- Shuts a 10 g pouch cell into the belly of a toy quadcopter; opened by hand, without a tool, at every charge.
- Datum: centre of the bay's mouth, z up into the bay, cell along x.
- Bay: corners at 19.8 mm outside radius, wall 0.9, roof at z 8.4. Its four hollow sides are arcs of 31.45 mm radius about points 47.0 out on x and y.
- Cell: 30.5 x 20 x 8, resting on the door from z = 0.
- +y wall: two windows 3.0 wide at x ±3.3, sills at z 5.7, 2.4 high.
- −y wall: one window 13.8 long, from z 1.9 to 4.3; its middle 6.2 is open down to the mouth.
- A rib hangs near the +y wall at x −6, down to z 3.5.
- The battery's 0.9 mm leads bend under its plug, and reach down to z −0.45 near (5, 12.6).
- In a 0.5 m fall the cell pushes with up to 39 N.
- It must not shut the wrong way round. 200,000 a year.

Two fixed hooks on one side and a sprung latch on the other let the door swing in and snap shut with one thumb. PA6 is tough enough for springs that bend at every charge, and moulding gives hooks, springs and plate in one shot.

The plate is 1.8 mm thick. If it bowed under the cell, the hooks would tip off their sills. Their ledges reach 1.0 mm, right through the wall.

The latch is two hairpins, 1.3 mm thick, with 0.6 mm barbs. Folding the spring back gives it length inside a low bay. A tab between them fills the open middle of the window, and pushing it frees both barbs. The hairpins stand 7.5 mm high, so they strike the rib if the door is turned round.

Hooks and hairpins taper 3° so that the mould can shut along their sides without slides. A hollow 0.5 mm deep makes room for the leads. I estimate 42 N of hold, which is a thin margin and must be tested.

The model, in FreeCAD:

```python
"""Battery door. Heights are above the floor that the quadcopter stands on: the bay's mouth, z = 0 in the brief, is at 17.5 here (BELLY)."""

import math
import FreeCAD as App
import Part
from FreeCAD import Vector

PITCH = 66.5                      # between neighbouring rotors
DIAGONAL = PITCH / math.sqrt(2)   # from the centre to a rotor
SPLIT = 30.3                      # joint between the upper frame and all that lies below it
WALL = 0.9
DRAFT = 1.0
SHUT_OFF = 4                      # degrees, where the halves of a mould shut on each other
BAY_TURN = 45                     # the battery lies along a diagonal
RING_IN = 30.4
BELLY = 17.5
KEEL = [(19.8, BELLY), (21, 22), (23.2, 25), (27, 27.3), (33, 28.7), (40, 29.0), (47, 29.1)]   # distance from the centre and height
DOOR_T, DOOR_PLAY = 1.8, 0.15     # the plate stays flat under the cell in a fall, so that its hooks stay upright
CATCH_AT = 5
CATCH_W = 3
CATCH_T = 1.3
BARB = 0.6
WINDOW_PLAY = 0.4
HOOK_AT, HOOK_W, HOOK_T = 3.3, 2.2, 1.5
HOOK_BARB, HOOK_PLAY = 1.0, 0.25  # a hook's ledge reaches through the wall, with room to swing off its sill
CATCH_TAPER, CATCH_MIDDLE = 3, 21.2   # the mould shuts along the sides of hooks and hairpins, which have their widths at this height
RELIEF_AT, RELIEF_L, RELIEF_W, RELIEF_DEPTH = (5, 12.6), 8, 2.9, 0.5   # room for the leads' bend under the battery's plug
HOOK_SILL, LATCH_SILL, LATCH_TOP, LATCH_GAP = 23.2, 19.4, 25, 1.8
TAB_NOTCH_W, TAB_T = 6.2, 1.0     # the latch's window is open down to the mouth in its middle, and the tab fills that notch
BAY_WALL_R = RING_IN + 1.05        # the bay's wall inside, from a rotor's axis


def lean(height, angle=DRAFT):
    """How far a drafted wall moves over that height."""
    return height * math.tan(math.radians(angle))


def polar(radius, angle):
    return radius * math.cos(math.radians(angle)), radius * math.sin(math.radians(angle))


def rotors(start):
    """The four rotor axes, each with its x pointing outward."""
    return [App.Placement(Vector(*polar(DIAGONAL, angle), 0), App.Rotation(Vector(0, 0, 1), angle))
            for angle in range(start, start + 360, 90)]


def along_wall(side, at, width, *outline, taper=0):
    """A strip that follows the bay's wall on the +y (1) or -y (-1) side; the outline is (way out through the wall, height). With taper, it narrows upward."""
    radius = BAY_WALL_R + DOOR_PLAY
    middle, half = (math.degrees(length / radius) for length in (at, width / 2))
    points = [Vector(radius - out, 0, z) for out, z in outline]
    section = Part.Face(Part.makePolygon(points + points[:1]))
    section = section.rotated(Vector(0, 0, 0), Vector(0, 0, 1), -2 * half)
    strip = section.revolve(Vector(0, 0, 0), Vector(0, 0, 1), 4 * half)
    for way in (-1, 1):
        inward = Vector(*polar(1, way * (half - 90)), -lean(1, taper))
        keep = Part.makeBox(100, 100, 100, Vector(-50, -50, 0))
        keep.Placement = App.Placement(Vector(0, 0, CATCH_MIDDLE), App.Rotation(Vector(0, 0, 1), inward)) * keep.Placement
        strip = strip.common(keep)
    place = App.Placement(Vector(0, side * DIAGONAL, 0), App.Rotation(Vector(0, 0, 1), middle - 90 * side))
    return strip.transformed(place.toMatrix())


def hook_notches():
    """The notches that free the hooks' ledges from the mould."""
    low, high = BELLY - DOOR_T - 1, HOOK_SILL + HOOK_PLAY + 0.2
    return [along_wall(1, at, HOOK_W, (0, low), (3, low), (3 - lean(high - low, SHUT_OFF), high), (0, high), taper=CATCH_TAPER) for at in (-HOOK_AT, HOOK_AT)]


outside, gap_in = BELLY - DOOR_T, -CATCH_T - LATCH_GAP
side, bevel = RING_IN + lean(SPLIT - BELLY), 0.4
door = Part.makeCone(KEEL[0][0] - bevel, KEEL[0][0], DOOR_T, Vector(0, 0, outside))
for rotor in rotors(0):
    ring = Part.makeCone(side + bevel, side, DOOR_T, Vector(0, 0, outside))
    door = door.cut(ring.transformed(rotor.toMatrix()))

# A hollow under the battery's plug
relief = Part.makeBox(RELIEF_L, RELIEF_W, RELIEF_DEPTH,
                      Vector(RELIEF_AT[0] - RELIEF_L / 2, RELIEF_AT[1] - RELIEF_W / 2, BELLY - RELIEF_DEPTH))
relief = relief.makeFillet(0.5, [e for e in relief.Edges if e.BoundBox.ZLength > RELIEF_DEPTH / 2])
door = door.cut(relief)

# Two hooks, which go in first
for notch in hook_notches():
    door = door.cut(notch)
root, ledge, reach = BELLY - RELIEF_DEPTH, HOOK_SILL + HOOK_PLAY, DOOR_PLAY + HOOK_BARB
for at in (-HOOK_AT, HOOK_AT):
    door = door.fuse(along_wall(1, at, HOOK_W, (-HOOK_T - lean(ledge - root), root), (0, root), (0, ledge), (reach, ledge), (reach, ledge + 0.5), (-0.1, ledge + 1.7), (-HOOK_T, ledge + 1.7), taper=CATCH_TAPER))

# Two hairpin springs with square barbs; about 8 N on the tab between their ends frees both
span, ledge, reach, crown = 2 * CATCH_AT + CATCH_W, LATCH_SILL + DOOR_PLAY, DOOR_PLAY + BARB, LATCH_TOP - CATCH_T
door = door.cut(along_wall(-1, 0, span + 2, (gap_in, outside), (4, outside), (4, BELLY), (gap_in, BELLY)))
door = door.fuse(along_wall(-1, 0, span, (-CATCH_T, outside), (0, outside), (0, BELLY), (-CATCH_T, BELLY)))
door = door.fuse(along_wall(-1, 0, TAB_NOTCH_W - WINDOW_PLAY, (0, outside), (TAB_T - bevel, outside), (TAB_T, BELLY), (TAB_T, LATCH_SILL), (0, LATCH_SILL)))
for at in (-CATCH_AT, CATCH_AT):
    door = door.fuse(along_wall(-1, at, CATCH_W, (-CATCH_T, BELLY), (0, BELLY), (0, ledge), (reach, ledge), (reach, ledge + 0.5), (0, ledge + 1.9),
                                (-0.1, LATCH_TOP - 2.2), (-1, LATCH_TOP), (gap_in - 0.4, LATCH_TOP), (gap_in - CATCH_T + 0.1, LATCH_TOP - 0.7), (gap_in - CATCH_T - 0.1, BELLY),
                                (gap_in, BELLY), (gap_in + 0.1, crown - 0.3), (gap_in + 0.4, crown), (-CATCH_T - 0.6, crown), (-CATCH_T - 0.1, crown - 1), taper=CATCH_TAPER))

# Lips that centre the door in the bay's corners
lips = Part.makeCylinder(KEEL[0][0] - WALL - DOOR_PLAY, 1.2, Vector(0, 0, BELLY))
lips = lips.cut(Part.makeCylinder(KEEL[0][0] - 2 * WALL, 1.2, Vector(0, 0, BELLY)))
corner = Part.makeBox(4, 4, 1.2, Vector(KEEL[0][0] - WALL - 2, -2, BELLY))
for turn in range(4):
    door = door.fuse(lips.common(corner.rotated(Vector(0, 0, 0), Vector(0, 0, 1), BAY_TURN + 90 * turn)))

result = door.removeSplitter()
Part.show(result)
```
